A scorpion-shaped robot carries its camera head on the tip of a tail made of two upright sheets, and this is the left one. Measure x toward the tail, height from the deck's top, and sideways from the centre plane. The part screws to the deck with M3 at x 126 and 144, 26 mm from the centre. M3 spacers join it to the other sheet at (180, 151) and (143, 184), where its outer face stands upright, 24 mm out. A third spacer, at (166, 55), meets its inner face 29.9 mm out, with the end cut for a sheet that leans outward by 5° toward the deck.

The head tilts about an M3 screw at (97.5, 207.5), and its arm swings 4.5 mm outside the outer face. A cover slopes from (84, 75) down to (122, 37), so pass behind it, and stay inside x 230. The head's 0.3 kg gives this sheet about 7.5 N in a hard set-down. 60 a year, and it should look like a scorpion's tail.

The line from the deck round behind the cover and forward to the tilt axis is a hook, so I draw it as a chain of five ovals, each 64 to 66 mm long. It looks like a segmented tail and is one flat blank: 2 mm aluminium 5052-H32, laser-cut and then bent.

Four ovals are open. The last stays solid and runs into a 20 mm radius round the tilt screw. The slimmest rails are 7.5 mm wide, in the second oval, 74 mm behind the tip. There 7.5 N x 74 mm, shared by rails 35.5 mm apart, puts 16 N in each, about 1 MPa. Looks and handling set the widths, not strength.

A 5° bend at a height of 145 mm turns the upright top into the leaning lower part. The foot folds inward, 30 mm long, and takes both deck screws. The upper outer face stays flat, so the head's arm passes freely.

The model, in CadQuery:

```python
"""Left tail side. x and z are the brief's x and height; y = 0 is the upper outer face, 24 mm out from the centre plane, and +y points inward."""

from math import cos, radians, sin
import cadquery as cq

SHEET = 2
M3_CLEAR = 3.4
TAIL_Y, TAIL_TIP_R, TAIL_KINK_H, TAIL_LEAN = 24, 20, 145, 5
TAIL_ROOT_RING = (148, 38, 44, 66, 40, 36, 22)
TAIL_RINGS = [TAIL_ROOT_RING, (171.5, 75.5, 66, 64, 43, 34, 28), (184, 121, 98, 66, 43, 37, 24), (161.5, 166.5, 132, 66, 38, 33, 21), (122, 199, 156, 66, 38, 0, 0)]
TAIL_FOOT, TAIL_FOOT_W, TAIL_SCREWS, TAIL_SCREW_Y = (120, 150), 12, (126, 144), 26
TAIL_SPACERS = [(180, 151), (143, 184)]
ROOT_SPACER = (166, 55)
TILT_X = 97.5
TILT_H = 207.5


def oval(x, h, slant, length, width):
    """Two long arcs with round tips."""
    tip = 0.36 * width
    flank = tip + ((length / 2 - tip) ** 2 + (width / 2 - tip) ** 2) / (width - 2 * tip)
    # where the flanks run into the tips
    px = (length / 2 - tip) * flank / (flank - tip)
    py = (flank - width / 2) * tip / (flank - tip)
    return (
        cq.Workplane("XZ")
        .transformed(rotate=(0, 0, slant), offset=(x, h, 0))
        .moveTo(-px, py)
        .threePointArc((0, width / 2), (px, py))
        .threePointArc((length / 2, 0), (px, -py))
        .threePointArc((0, -width / 2), (-px, -py))
        .threePointArc((-length / 2, 0), (-px, py))
        .close()
        .extrude(-SHEET)
    )


KINK = cq.Vector(0, -SHEET, TAIL_KINK_H), cq.Vector(-1, -SHEET, TAIL_KINK_H)

(a, b), tip, lean = TAIL_FOOT, (TILT_X, TILT_H), radians(TAIL_LEAN)
start = TAIL_KINK_H - (TAIL_KINK_H - 2 * SHEET - 3 * SHEET * sin(lean)) / cos(lean)
heel = cq.Vector(0, -SHEET + 3 * SHEET * cos(lean) - (TAIL_KINK_H - start) * sin(lean), 2 * SHEET)

# the flat plate
plate = (
    cq.Workplane("XZ")
    .polyline([(a, start), (b, start), (b - 2, 24), (a + 8, 26), (a, 12)])
    .close()
    .extrude(-SHEET)
    .edges(cq.selectors.NearestToPointSelector((a, SHEET / 2, 12)))
    .fillet(20)
)
for x, h, slant, length, width, *_ in TAIL_RINGS:
    plate = plate.union(oval(x, h, slant, length, width))
plate = plate.union(cq.Workplane("XZ").pushPoints([tip]).circle(TAIL_TIP_R).extrude(-SHEET))
for x, h, slant, _, _, length, width in TAIL_RINGS[:-1]:
    plate = plate.cut(oval(x, h, slant, length, width))
plate = plate.cut(
    cq.Workplane("XZ").pushPoints([*TAIL_SPACERS, ROOT_SPACER, tip]).circle(M3_CLEAR / 2).extrude(-SHEET)
)

# the kink: the lower part leans outward
below = cq.Workplane("XY").box(600, 100, TAIL_KINK_H, centered=(True, True, False))
upper = plate.cut(below)
lower = plate.intersect(below).rotate(*KINK, TAIL_LEAN)
kink_bend = cq.Solid.revolve(upper.faces("<Z").val(), TAIL_LEAN, *KINK)

# the foot
foot_bend = cq.Solid.revolve(lower.faces("<Z").val(), 90 + TAIL_LEAN, heel, heel + cq.Vector(1, 0, 0))
foot = (
    cq.Workplane("XY", origin=(a, heel.y, 0))
    .box(b - a, TAIL_FOOT_W, SHEET, centered=False)
    .edges("|Z and >Y")
    .fillet(3)
    .cut(
        cq.Workplane("XY")
        .pushPoints([(x, TAIL_Y - TAIL_SCREW_Y) for x in TAIL_SCREWS])
        .circle(M3_CLEAR / 2)
        .extrude(SHEET)
    )
)

result = upper.union(kink_bend).union(lower).union(foot_bend).union(foot)
```
